Two identical seams of a small servo case must keep out spray and a short dunk, in summer and in freezing weather, for years under constant squeeze. One seal design has to serve both.

- Groove centreline: a rounded rectangle, 36.7 x 17.9 mm, with corner radii of 1.64 mm.
- Groove section with the case closed: 0.72 mm wide and 0.70 mm high. Hard stops fix that height.
- The case has only four small screws, at the corners, so the closing force must be low.
- Owners open the case and must be able to lay the seal back in.
- Quantity: 100,000 a year.

Silicone is chosen because it stays soft in the cold and springs back after long compression. At about 50 Shore A it closes under four small screws.

The section is 0.5 mm wide and 0.95 high, with fully rounded top and bottom. Closing to 0.70 squeezes it by 0.25/0.95 = 26%. The round edges touch first as narrow lips, which seals with less force than a flat strip. Its area is 0.42 mm² in a groove of 0.50, so the rubber has somewhere to go and cannot hold the case open.

It is moulded as a closed ring to the groove's own path, so there is no joint to leak and the owner can see how it lies. The tool parts at half height, which keeps flash and gate on the sides and off the lips.

CAD program (FreeCAD, mm):

```python
"""Gasket. Drawn at its free height, about z = 0; its rounded edges are the sealing lips."""

import math
import FreeCAD as App
import Part
from FreeCAD import Vector

CASE_L = 38.6
CASE_W = 19.8
DRAFT = 0.5
BASE_SEAM_Z = 2.2
LUG_Z = 25.2
GASKET = (0.5, 0.95)  # width and free height, squeezed by 26%
SKIRT = 0.4
GLAND_W = 0.72
SCREW_Y = 7.3
SLOPE = math.tan(math.radians(DRAFT))


def taper_at(z):
    """How far the case's wall has drawn in at height z."""
    return abs(z - LUG_Z) * SLOPE


def outline(z, inset):
    """The case's section at height z. Inset outlines turn their corners about the screws."""
    edge = inset + taper_at(z)
    x = CASE_L / 2 - edge
    y = CASE_W / 2 - edge
    r = CASE_W / 2 - SCREW_Y - edge
    m = r * (1 - math.sqrt(0.5))
    return Part.Wire([
        Part.LineSegment(Vector(-x + r, -y, z), Vector(x - r, -y, z)).toShape(),
        Part.Arc(Vector(x - r, -y, z), Vector(x - m, -y + m, z), Vector(x, -y + r, z)).toShape(),
        Part.LineSegment(Vector(x, -y + r, z), Vector(x, y - r, z)).toShape(),
        Part.Arc(Vector(x, y - r, z), Vector(x - m, y - m, z), Vector(x - r, y, z)).toShape(),
        Part.LineSegment(Vector(x - r, y, z), Vector(-x + r, y, z)).toShape(),
        Part.Arc(Vector(-x + r, y, z), Vector(-x + m, y - m, z), Vector(-x, y - r, z)).toShape(),
        Part.LineSegment(Vector(-x, y - r, z), Vector(-x, -y + r, z)).toShape(),
        Part.Arc(Vector(-x, -y + r, z), Vector(-x + m, -y + m, z), Vector(-x + r, -y, z)).toShape(),
    ])


def seam(z, inset):
    """An outline of the lower seam, set at height z: both seams share it, and so their gasket."""
    return outline(BASE_SEAM_Z, inset).translated(Vector(0, 0, z - BASE_SEAM_Z))


path = seam(0, SKIRT + GLAND_W / 2)
start = path.Edges[0].Vertexes[0].Point

# Upright slot, square to the path at its start
w = GASKET[0] / 2
h = GASKET[1] / 2
a = start + Vector(0, -w, -h + w)
b = start + Vector(0, -w, h - w)
c = start + Vector(0, w, h - w)
d = start + Vector(0, w, -h + w)
profile = Part.Wire([
    Part.LineSegment(a, b).toShape(),
    Part.Arc(b, start + Vector(0, 0, h), c).toShape(),
    Part.LineSegment(c, d).toShape(),
    Part.Arc(d, start + Vector(0, 0, -h), a).toShape(),
])
gasket = path.makePipeShell([profile], True, False)

result = gasket
Part.show(result)
```
